To couple to a cart, a robot's tow arm must be held straight by a friction brake with about 25 N m. A flat steel plate, 84 mm in diameter, is pressed onto a steel disc of the same diameter that turns with the arm. The friction piece is fixed to the plate. With the brake off, the two steel faces are 2.5 mm apart and nothing may rub. The disc's countersunk screw holes, 9.2 mm wide at the face, lie on a 50 mm circle. The press gives about 1.7 kN. The brake closes at standstill, in dry rooms. 300 are needed per year.

Torque is force times friction times radius, so the friction material belongs as far out as the 84 mm plates allow. A ring from 62 to 84 mm has a mean radius of 36.5 mm. With an assumed friction of 0.4, 1,700 × 0.4 × 0.0365 = 25 N m, to be confirmed by test.

The countersinks reach out to a radius of 29.6 mm. The ring's bore begins at 31 mm and so never runs over them.

I use friction-grade phenolic laminate, 2 mm thick, which leaves 0.5 mm of air when the brake is off. The pressure is 1,700 / 2,523 = 0.7 MPa, and closing at standstill causes little wear. The ring is profile-cut from sheet, needs no tool, and is glued on over its whole face, so it has no holes.

The model, in FreeCAD:

```python
"""Brake lining."""

import FreeCAD as App
import Part
from FreeCAD import Vector

DISC_D = 84
LINING_T = 2
LINING_BORE = 62

base = Vector(0, 0, -LINING_T)
disc = Part.makeCylinder(DISC_D / 2, LINING_T, base)
bore = Part.makeCylinder(LINING_BORE / 2, LINING_T, base)

result = disc.cut(bore)
Part.show(result)
```
